Where a drone's two body shells end, a frame has to keep them round and back up the tail cone.

Measure from the body's axis and from the frame's front face. The shells' inside radius is 88.2 mm at the rear face and 88.7 mm at the front face. The tail cone's lip, 1.6 mm thick and 88.1 mm in outside radius, butts on the frame 6 mm aft of the front face and is joined to it there. The equipment tray, 4 mm thick with its underside 56 mm below the axis, is 132 mm wide up to the front face. It continues aft at a width of 56 mm and must be carried.

The pusher's 60 N of thrust comes forward through the cone. In a hard landing the 1.2 kg cruise drive behind weighs about 100 N. Cooling air and the pusher's supply leads pass through above the tray. 25 a year.

The loads are light and everything is bonded, so laser-cut aircraft plywood does the job. Its 6 mm fills the space between the tray's shoulder and the cone's lip.

The piece is a ring of 88.1 mm outside radius, which leaves 0.1 mm for glue at the rear face. The shells widen forward and the cut edge is straight, so the gap grows to 0.6 mm at the front face, and the glue must fill it. Its rim is 10 mm wide, so the whole 1.6 mm lip lands on wood. Spread round that lip, the 60 N of thrust is less than 0.1 MPa.

A sill, 10 mm deep, crosses the ring with its top at −56, and the tray's narrow tail lies on it. The tray's shoulders meet the ring's front face and set the station, so this frame needs no tabs. Above the sill the ring stays open, 156 mm across, for air and leads. The segment under the sill is open too, which saves weight.

The model, in CadQuery:

```python
"""Tail frame. x runs to port, y up from the body's axis, z forward from the rear face; the front face is z = 6."""

import math
import cadquery as cq

BOND = 0.1  # glue line under a formed shell
NOSE_Y, WAIST_Y, TAIL_Y, HULL_R = -714, -60, 689, 104
NOSE_FULLNESS, TAIL_FULLNESS = (2.6, 0.42), (1.8, 0.72)
SHELL = 1.3
PLY = 6
TAIL_FRAME_Y = 230
FRAME_RIM = 10
TRAY_Z = -56


def hull_radius(y):
    end, (p, q) = (NOSE_Y, NOSE_FULLNESS) if y < WAIST_Y else (TAIL_Y, TAIL_FULLNESS)
    return HULL_R * max(1 - ((y - WAIST_Y) / (end - WAIST_Y)) ** p, 0) ** q


def hull_slope(y):
    return (hull_radius(y + 0.05) - hull_radius(y - 0.05)) / 0.1


def inner_radius(y, inset):
    return hull_radius(y) - inset * math.hypot(1, hull_slope(y))


def seat_radius(y, thickness, inset=SHELL + BOND):
    """The largest disc of that thickness that stands inside the shells at y."""
    return round(min(inner_radius(y, inset), inner_radius(y + thickness, inset)), 2)


def frame(r, thickness):
    """A ring whose sill carries the battery tray."""
    ring = cq.Workplane("XY").circle(r).circle(r - FRAME_RIM).extrude(thickness)
    sill = (
        cq.Workplane("XY")
        .center(0, TRAY_Z - FRAME_RIM / 2)
        .rect(400, FRAME_RIM)
        .extrude(thickness)
        .intersect(cq.Workplane("XY").circle(r - 1).extrude(thickness))
    )
    return ring.union(sill)


result = frame(seat_radius(TAIL_FRAME_Y, PLY), PLY)
```
